- Joins a supply cable to a meter contact at 200 A, and offers a place for a utility's clamp-on jumper.
- Datum: contact's bolt axis; levels from the box's back.
- Insulating block: top at 57.5, 23 wide with the bolt on its middle line, but wider on the lug's side near its end. Its end face is upright (1 degree draft), square to the lug's direction, 14 from the axis; it reaches 16 to one side of the lug's middle and 12 to the other.
- A spacer's spigot, 8.4 across and 3.5 high, rises from the block round the bolt.
- The contact sits on top with two pips, 3 across and 0.9 high, 7 from the axis. It is turned 45 degrees to the lug, one way at upper right and lower left, the other way at the other two places.
- Cable up to 17.3, laid in from the front, crosswise to the lug.
- A sliding cap closes over it: neck 17.4, hooked shoulders 22 wide, 14 high, 25.4 long. Its screw is tightened to 28 N m and lifts the cap with 8.5 kN.
- Earthed box wall at level 7.5; keep 12.7 away.
- 400,000 a year.

Tang, cable channel, heel and jumper horn can all lie in one section, so I extrude it, saw it 30 long and mill the rest. 6061-T6, tinned, conducts and is strong enough for the screw.

The tang is 4.5 thick: 30 x 4.5 = 135 mm², or 1.5 A/mm². Its corners are clipped to the block's width. The 8.5 hole fits the spigot. Four shallow holes take the pips in pairs, so one lug serves all four places.

The channel is 17.8 wide with a round floor and 4.5 walls. It ends 20.7 mm above the earthed metal. Grooves 22.4 wide take the cap, and their lips slope by 15 degrees, so the 8.5 kN pulls the walls inward. The head is 33 wide there, which leaves 5.3 beside each groove.

A heel 14.5 deep bears on the block's end and takes the 28 N m as compression.

The horn is 8 thick, milled to 11 wide: 2.3 A/mm² at 200 A.

CAD program (CadQuery, mm):

```python
"""Lug."""

from math import radians, sqrt, tan
import cadquery as cq

BLOCK_TOP = 57.5
BLOCK_W = 23
BLOCK_NOSE, DRAFT = 14, 1  # from a jaw bolt to the slanted ends
SPIGOT = (8.4, 3.5)
SPACER_PLAY = 0.1
PIP_AT = 7
PIP_HOLE = (3.1, 2)
LUG_L = 30
LUG_TOP, LUG_REACH, LUG_ANGLE = 66, 30.5, 45
TANG_T, TANG_END = 4.5, 11
HEEL_H, HEEL_T = 14.5, 4  # a heel under the tang bears on the block's end, which takes the tightening torque in compression
CHANNEL_W, CHANNEL_DEPTH, CHANNEL_WALL = 17.8, 33.3, 4.5  # the cap passes over insulation 21 across
HEAD_W, HEAD_H, LIP_T = 33, 19, 4.2
CAP_W = 22
CAP_T = 14
CAP_PLAY = 0.4
HOOK = 15  # the cap's shoulders and the lips slope, so the screw's force draws the walls together
HORN_AT, HORN_ANGLE, HORN_W = 44.3, 56, 11
HORN_L = 19
HORN_T = 8  # 88 mm2, for 200 A
HORN_FILLET = 6.35


def shoulders(play):
    """The wide part of a lug's cap, or with play its groove; y = 0 is the top of the lips."""
    half = (CAP_W + play) / 2
    side = [(x, (x - CHANNEL_W / 2) * tan(radians(HOOK)) - LIP_T) for x in (CHANNEL_W / 4, half)] + [(half, -CAP_T - play)]
    return [(-x, y) for x, y in side] + side[::-1]


def make_channel():
    """The U that a cable is laid in, with grooves for the cap."""
    plane = cq.Workplane("XZ", origin=(LUG_REACH, 0, LUG_TOP))
    half, depth = CHANNEL_W / 2 + CHANNEL_WALL, CHANNEL_DEPTH + CHANNEL_WALL
    head = (
        plane.center(0, -HEAD_H / 2)
        .rect(HEAD_W, HEAD_H)
        .extrude(LUG_L / 2, both=True)
        .edges("|Y")
        .fillet(1.5)
    )
    bore = plane.slot2D(2 * CHANNEL_DEPTH, CHANNEL_W, 90).extrude(LUG_L, both=True)
    groove = plane.polyline(shoulders(CAP_PLAY)).close().extrude(LUG_L, both=True)
    lips = cq.selectors.BoxSelector(
        (LUG_REACH - CHANNEL_W / 2 - 1, -1, LUG_TOP - 1),
        (LUG_REACH + CHANNEL_W / 2 + 1, 1, LUG_TOP + 1),
    )
    return (
        plane.moveTo(-half, 0)
        .lineTo(-half, half - depth)
        .threePointArc((0, -depth), (half, half - depth))
        .lineTo(half, 0)
        .close()
        .extrude(LUG_L / 2, both=True)
        .union(head)
        .cut(bore)
        .cut(groove)
        .edges("|Y")
        .edges(lips)
        .fillet(1)
    )


def make_horn():
    """The bypass horn, as wide as the lug."""
    plane = cq.Workplane("XZ", origin=(HORN_AT, 0, LUG_TOP)).transformed(rotate=(0, 0, HORN_ANGLE))
    # ribs for the jumper's clamp
    ribs = (
        plane.pushPoints([(HORN_L - back, -HORN_T) for back in (2.5, 7.5, 12.5)])
        .circle(0.8)
        .extrude(LUG_L / 2, both=True)
    )
    inside = cq.Workplane("XY", origin=(HORN_AT - HORN_L, 0, LUG_TOP)).box(2 * HORN_L, 2 * LUG_L, 4 * HORN_L)
    return (
        plane.center(0, -HORN_T / 2)
        .rect(2 * HORN_L, HORN_T)
        .extrude(LUG_L / 2, both=True)
        .edges("|Y")
        .fillet(1.2)
        .union(ribs)
        .cut(inside)
    )


TANG_POINT = -BLOCK_W / sqrt(2)  # the tang's corners are clipped to the block's width

heel = (
    cq.Workplane("XZ", origin=(BLOCK_NOSE, 0, BLOCK_TOP))
    .center(HEEL_T / 2, -HEEL_H / 2)
    .rect(HEEL_T, HEEL_H)
    .extrude(LUG_L / 2, both=True)
)
block_end = (
    cq.Workplane("XZ", origin=(BLOCK_NOSE, 0, BLOCK_TOP))
    .transformed(rotate=(0, 0, DRAFT))
    .center(-HEEL_T / 2, -HEEL_H)
    .rect(HEEL_T, 2 * HEEL_H)
    .extrude(LUG_L, both=True)
)

tang_plan = (
    cq.Workplane("XY")
    .polyline([
        (TANG_POINT, 0),
        (TANG_POINT + 2 * LUG_L, -2 * LUG_L),
        (TANG_POINT + 2 * LUG_L, 2 * LUG_L),
    ])
    .close()
    .extrude(LUG_TOP)
)
tang = (
    cq.Workplane("XZ", origin=(-TANG_END, 0, BLOCK_TOP))
    .rect(TANG_END + BLOCK_NOSE + 1, TANG_T, centered=False)
    .extrude(LUG_L / 2, both=True)
    .edges("|Y")
    .fillet(0.5)
    .intersect(tang_plan)
)

# the horn is narrower than the lug
beside_horn = (
    cq.Workplane("XY", origin=(HORN_AT, 0, LUG_TOP))
    .rarray(1, HORN_W + LUG_L, 1, 2)
    .rect(2 * HORN_L, LUG_L)
    .extrude(HORN_L)
)
beside_root = (
    cq.Workplane("XY", origin=(LUG_REACH + HEAD_W / 2 + HORN_L, 0, 0))
    .rarray(1, HORN_W + LUG_L, 1, 2)
    .rect(2 * HORN_L, LUG_L)
    .extrude(LUG_TOP)
    .edges("|Z")
    .fillet(HORN_FILLET)
)

lug = (
    make_channel()
    .union(make_horn())
    .union(heel)
    .cut(block_end)
    .union(tang)
    .cut(beside_horn)
    .cut(beside_root)
    .copyWorkplane(cq.Workplane("XY", origin=(0, 0, BLOCK_TOP + TANG_T)))
    .hole(SPIGOT[0] + SPACER_PLAY)
    .polarArray(PIP_AT, LUG_ANGLE, 360, 4)
    .hole(*PIP_HOLE)
)

result = lug
```
